Behind a cabinet door, this piece steadies the inner end of the handle's spindle. Depths are measured from the door's outer face, the rest from the spindle's axis (mm).
- Door: sheet 3 thick; it guides the spindle at its outer end.
- Spindle: round, 13.8 across, from depth 50.5 to 54.3. There a flanged nut clamps against its shoulder and must leave it free to turn.
- Crank: its hub, 30 across, ends at depth 50.7 and must not slide further in. Its two arms sweep a radius of 40.
- Latch rods: joined to the crank 30 above and 30 below the axis by screws with 13 mm heads. These are put in last, from behind.
- Crank and rods go in sideways, from the hinge side, with this piece already in place.
- The handle turns 90 degrees with about 5 N m.
- Outdoors, -30 to 40 °C.
- 300 a year.

The spindle would wobble in the door's thin sheet alone, so it gets a second bearing about 50 mm further in. An L of 3 mm S235, laser cut with one bend, is enough. It is welded to the door and painted with it.

The plate lies at depths 51 to 54 mm. That leaves 0.3 mm to the crank's hub, which is thus held between door and plate, and 0.3 mm to the nut, so the spindle turns freely. Its hole is 14.1 mm for the 13.8 mm spindle.

Only one side has a leg. The other stays open, as crank and rods come in there. The leg's inner face is 52 mm from the axis, 12 mm clear of the crank's sweep.

Two 16 mm holes, 30 mm above and below the axis, let the rods' screws through with their 13 mm heads. The upper one breaks out through the top edge. The plate is 110 mm wide and 201 mm high.

The part in build123d (millimetres):

```python
"""Lock bracket. The origin is on the spindle's axis at depth 54; x points out toward the door's face, and z up."""

from math import atan2, cos, degrees, radians, sin, tan
from build123d import *

SHEET = 3
DOOR_DEPTH = 54
HANDLE_Z = 1014
SPINDLE_SQUARE = 14
LOCK_THROW = 30
LOCK_BRACKET_W, LOCK_BRACKET_Z = 110, (844, 1045)


def polar(start, length, angle):
    return start[0] + length * cos(radians(angle)), start[1] + length * sin(radians(angle))


def heading(start, end):
    return degrees(atan2(end[1] - start[1], end[0] - start[0]))


O = (0, 0)
CUT = Mode.SUBTRACT


def front(y):
    """The plane of x and z at y; it extrudes toward -y."""
    return Plane.XZ.offset(-y)


def across(axis, at):
    return {"x": Plane.YZ.offset(at), "y": front(at), "z": Plane.XY.offset(at)}[axis]


def run(section, axis, start, end, mode=Mode.ADD):
    """Extrudes a section along an axis; it is drawn in the other two, in the order x, y, z."""
    extrude(across(axis, start) * section, amount=end - start, dir=[float(axis == a) for a in "xyz"], mode=mode)


def boss(d, axis, start, end, places=(O,), mode=Mode.ADD):
    with BuildSketch() as circles:
        with Locations(*places):
            Circle(d / 2)
    run(circles.sketch, axis, start, end, mode)


def holes(d, axis, start, end, places=(O,)):
    boss(d, axis, start, end, places, CUT)


def outline(*corners):
    """A face through corners (u, v), or (u, v, radius) where rounded."""
    ends, edges = [], []
    for before, here, after in zip(corners[-1:] + corners[:-1], corners, corners[1:] + corners[:1]):
        p = Vector(*here[:2])
        if len(here) < 3 or not here[2]:
            ends.append((p, None, p))
            continue
        a, b = (Vector(*before[:2]) - p).normalized(), (Vector(*after[:2]) - p).normalized()
        half = radians(a.get_angle(b)) / 2
        ends.append((p + a * (here[2] / tan(half)), p + (a + b).normalized() * (here[2] / sin(half) - here[2]), p + b * (here[2] / tan(half))))
    for (start, middle, end), following in zip(ends, ends[1:] + ends[:1]):
        if middle is not None:
            edges.append(Edge.make_three_point_arc(start, middle, end))
        if (following[0] - end).length > 1e-6:
            edges.append(Edge.make_line(end, following[0]))
    return Face(Wire(edges))


def folded(path, t, r=None):
    """The section of a sheet t thick that lies to the left of path, bent at inside radius r (t if not given)."""
    r = r or t
    ways = [heading(a, b) for a, b in zip(path, path[1:])]
    near, far = [], []
    for p, a, b in zip(path, ways[:1] + ways, ways + ways[-1:]):
        turn = (b - a + 180) % 360 - 180
        near.append((*p, turn and r + t * (turn > 0)))
        far.append((*polar(p, t / cos(radians(turn / 2)), a + turn / 2 + 90), turn and r + t * (turn < 0)))
    return outline(*near, *reversed(far))


def both(*values):
    return [s * v for v in values for s in (-1, 1)]


def grid(us, vs):
    return [(u, v) for u in us for v in vs]


depth, half = DOOR_DEPTH - SHEET, LOCK_BRACKET_W / 2
with BuildPart() as part:
    run(folded([(depth, half), (0, half), (0, -half)], SHEET), "z", *(z - HANDLE_Z for z in LOCK_BRACKET_Z))
    holes(SPINDLE_SQUARE + 0.1, "x", 0, SHEET)
    holes(16, "x", 0, SHEET, grid([0], both(LOCK_THROW)))  # the rods' screws go in here

result = part.part
```
